- Closes one end of a 45 mm square beam and holds a screw's thrust bearings: 724 N, 2,170 N at peak.
- Datum: middle of the beam's end face; x into the beam, y to the band side, z up.
- Beam: passage 29.5 × 27.5 mm, corners R4, centred on y 4; M4 threads at y ±17.5, z ±17; 4 mm dowels at y −15.5, z ±9, standing out 8 mm. It lies on a table that the block mustn't touch.
- Two bearings, 22 mm outside, from x 5 to −9 on y 3, z 0.
- Bearing cap: 21.98 mm nose from x −9, M24 × 1 thread from x −17.6 to −22.6.
- Buffer inside, shoulder at x 12: stem 17 × 6 mm with a 17.8 mm bead 3.5 mm in.
- Motor bracket: M4 on 12 × 35 mm about the screw.
- Band's underside at y 22.35, clamped by M3 screws at x −12, z ±7, under a snap cover 24 × 23.8 × 7.15 mm with 0.5 mm barbs.
- 1,000 yearly.

The bearings' place relative to the beam matters most. The 22 H7 seat, its shoulder, the cap's thread and the dowel holes are therefore cut from the outer face in one set-up, and the dowel holes run right through to allow it. Milling from 6061-T6 suits 1,000 a year; a casting tool would not pay, and these faces would need cutting anyway.

The seat is 29 mm deep and reaches 5 mm into the beam. Behind it a 17 mm bore leaves a 2.5 mm shoulder for the bearings and takes the buffer's stem, with a groove for its bead.

The 12 mm spigot has 0.4 mm of play all round, so it leads the block on while the dowels locate it. The underside stays 0.5 mm above the table.

On the band side the block stands out to y 29.5, which sinks clamp and cover flush. Shallow catches with R6 ends let the cover's barbs ride out when it is slid endwise.

CAD program (FreeCAD, mm):

```python
"""Drive block."""

import math
import FreeCAD as App
import Part
from FreeCAD import Vector

TAP_DRILL = {2.5: 2.05, 3: 2.5, 4: 3.3, 6: 5}
FINE_PITCH = 1
DRILL_POINT = 140
LEAD_IN = 0.5
BODY_W = 45
HALF = BODY_W / 2
TOP_R, FOOT_R = 3.5, 2
AXIS_Y = 3
PASSAGE_Y, PASSAGE_W, PASSAGE_H, PASSAGE_R = 4, 29.5, 27.5, 4
PORTS = [(y, z) for y in (-17.5, 17.5) for z in (-17, 17)]
BLOCK_PINS = [(-15.5, z) for z in (-9, 9)]  # where the beam's dowels stand
BLOCK_PIN_D = 4
BAND_T = 0.15
BAND_Y = HALF - BAND_T
BLOCK_L, BLOCK_Y = 24, 29.5
BLOCK_KNEE_Y, BLOCK_KNEE_R, BLOCK_TIP_Z, BLOCK_TIP_R = 19, 10, 19, 1
BLOCK_LIFT = 0.5  # only the body lies on the host's table
SPIGOT_L, SPIGOT_PLAY = 12, 0.4  # carries the buffer and leads the block onto its dowels
BLOCK_HOLE_D, BLOCK_BORE_D, BLOCK_BORE_DEPTH = 4.8, 8, 8
RECESS_W = 24
CLAMP_X, CLAMP_Z, CLAMP_THREAD = BLOCK_L / 2, (-7, 7), (6.5, 8)
CATCH_L, CATCH_DEPTH, CATCH_W, CATCH_R = 1.2, 0.6, 1.5, 6
BRACKET_HOLES = [(AXIS_Y + y, z) for y in (-6, 6) for z in (-17.5, 17.5)]  # M4 for the motor bracket
BRACKET_THREAD = (8, 10.5)
HOOD_H = BLOCK_Y - BAND_Y
FIXED_D = 22
FAR_D = 17
FIXED_DEPTH = 29
CAP_THREAD = 24
FINE_TAP_DEPTH, FINE_CORE_DEPTH = 9.4, 11  # the tap runs three pitches past the last full turn of the cap
BEAD_AT = 3.5
GROOVE_D = 18.2
GROOVE_W = 2


def oblong(u, v, w, h, r):
    return [(u + a * w / 2, v + b * h / 2, r) for a, b in ((-1, -1), (1, -1), (1, 1), (-1, 1))]


BLOCK_SECTION = [(-HALF, BLOCK_LIFT - HALF, FOOT_R), (BLOCK_KNEE_Y, BLOCK_LIFT - HALF, BLOCK_KNEE_R), (BLOCK_Y, -BLOCK_TIP_Z, BLOCK_TIP_R),
                 (BLOCK_Y, BLOCK_TIP_Z, BLOCK_TIP_R), (BLOCK_KNEE_Y, HALF, BLOCK_KNEE_R), (-HALF, HALF, TOP_R)]
SPIGOT_SECTION = oblong(PASSAGE_Y, 0, PASSAGE_W - 2 * SPIGOT_PLAY, PASSAGE_H - 2 * SPIGOT_PLAY, PASSAGE_R - SPIGOT_PLAY)


def outline(corners):
    """A face in the YZ plane from corners (y, z, radius)."""
    points = [Vector(0, u, v) for u, v, _ in corners]
    arcs = []
    for i, (_, _, r) in enumerate(corners):
        corner = points[i]
        back = (points[i - 1] - corner).normalize()
        ahead = (points[(i + 1) % len(points)] - corner).normalize()
        half_angle = back.getAngle(ahead) / 2
        inward = (back + ahead).normalize()
        reach = r / math.tan(half_angle)
        arcs.append(Part.Arc(corner + back * reach,
                             corner + inward * (r / math.sin(half_angle) - r),
                             corner + ahead * reach))
    edges = []
    for arc, following in zip(arcs, arcs[1:] + arcs[:1]):
        edges.append(arc.toShape())
        edges.append(Part.LineSegment(arc.EndPoint, following.StartPoint).toShape())
    return Part.Face(Part.Wire(edges))


def facing(at, out):
    """A place on a face, with its z pointing out of the material."""
    return App.Placement(Vector(*at), App.Rotation(Vector(0, 0, 1), Vector(*out)))


def cut_at(shape, tool, places, out):
    """Cut the tool into the shape at each of the places."""
    for at in places:
        shape = shape.cut(tool.transformed(facing(at, out).toMatrix()))
    return shape


def point_length(d):
    return d / 2 / math.tan(math.radians(DRILL_POINT / 2))


def bore(d, depth):
    """A flat-bottomed hole down from z = 0."""
    return Part.makeCylinder(d / 2, depth, Vector(0, 0, -depth))


def drilling(d, depth, wide, wide_depth):
    """A blind hole down from z = 0 with its drill point; its upper part is tapped or reamed wider."""
    tip = point_length(d)
    point = Part.makeCone(0, d / 2, tip, Vector(0, 0, -depth - tip))
    return bore(d, depth).fuse(point).fuse(bore(wide, wide_depth)).removeSplitter()


def tapping(size, thread, depth):
    return drilling(TAP_DRILL[size], depth, size, thread)


def mouth(d, size=LEAD_IN):
    """The lead-in chamfer of a hole."""
    return Part.makeCone(d / 2, d / 2 + size, size, Vector(0, 0, -size))


def end_block(way, seat_d, thread_d):
    """The block without its bearing seat and bracket threads; way is the side of the beam that it stands on."""
    out = (way, 0, 0)
    inner = (-way, 0, 0)
    through = BLOCK_L + SPIGOT_L
    body = outline(BLOCK_SECTION).extrude(Vector(way * BLOCK_L, 0, 0))
    spigot = outline(SPIGOT_SECTION).extrude(Vector(-way * SPIGOT_L, 0, 0))
    end_edges = [e for e in spigot.Edges if abs(e.CenterOfMass.x + way * SPIGOT_L) < 1e-6]
    spigot = spigot.makeChamfer(LEAD_IN, end_edges)
    block = body.fuse(spigot).removeSplitter()

    ports = [(way * BLOCK_L, y, z) for y, z in PORTS]
    block = cut_at(block, bore(BLOCK_HOLE_D, through), ports, out)
    block = cut_at(block, bore(BLOCK_BORE_D, BLOCK_BORE_DEPTH), ports, out)

    # Dowel holes 4 H7 place the bearing seat
    block = cut_at(block, bore(BLOCK_PIN_D, through), [(way * BLOCK_L, y, z) for y, z in BLOCK_PINS], out)
    block = cut_at(block, mouth(BLOCK_PIN_D), [(0, y, z) for y, z in BLOCK_PINS], inner)

    # Fine thread in front of the bearing seat
    for d, depth in ((thread_d - FINE_PITCH, FINE_CORE_DEPTH), (thread_d, FINE_TAP_DEPTH)):
        block = cut_at(block, bore(d, depth), [(way * BLOCK_L, AXIS_Y, 0)], out)
    block = cut_at(block, mouth(seat_d), [(way * (BLOCK_L - FINE_CORE_DEPTH), AXIS_Y, 0)], out)

    spigot_end = (-way * SPIGOT_L, AXIS_Y, 0)
    block = cut_at(block, bore(FAR_D, through), [spigot_end], inner)
    block = cut_at(block, mouth(FAR_D), [spigot_end], inner)
    # Groove for the buffer's bead
    groove_x = -way * (SPIGOT_L - BEAD_AT + GROOVE_W / 2)
    block = cut_at(block, bore(GROOVE_D, GROOVE_W), [(groove_x, AXIS_Y, 0)], inner)

    # Recess for the band clamp, with a catch for its cover in each wall
    recess = Part.makeBox(BLOCK_L, HOOD_H, RECESS_W,
                          Vector(way * CLAMP_X - BLOCK_L / 2, BAND_Y, -RECESS_W / 2))
    block = block.cut(recess)
    catch_l = CATCH_L + 2 * CATCH_R
    catch_w = RECESS_W + 2 * CATCH_DEPTH
    catch = Part.makeBox(catch_l, CATCH_W, catch_w,
                         Vector(way * CLAMP_X - catch_l / 2, BAND_Y, -catch_w / 2))
    catch = catch.makeFillet(CATCH_R, [e for e in catch.Edges if e.BoundBox.YLength > CATCH_W / 2])
    block = block.cut(catch).removeSplitter()
    return cut_at(block, tapping(3, *CLAMP_THREAD), [(way * CLAMP_X, BAND_Y, z) for z in CLAMP_Z], (0, 1, 0))


block = end_block(-1, FIXED_D, CAP_THREAD)
# Seat 22 H7 for the bearing pair and the nose of their cap
block = cut_at(block, bore(FIXED_D, FIXED_DEPTH), [(-BLOCK_L, AXIS_Y, 0)], (-1, 0, 0))
block = cut_at(block, tapping(4, *BRACKET_THREAD), [(-BLOCK_L, y, z) for y, z in BRACKET_HOLES], (-1, 0, 0))

result = block.removeSplitter()
Part.show(result)
```
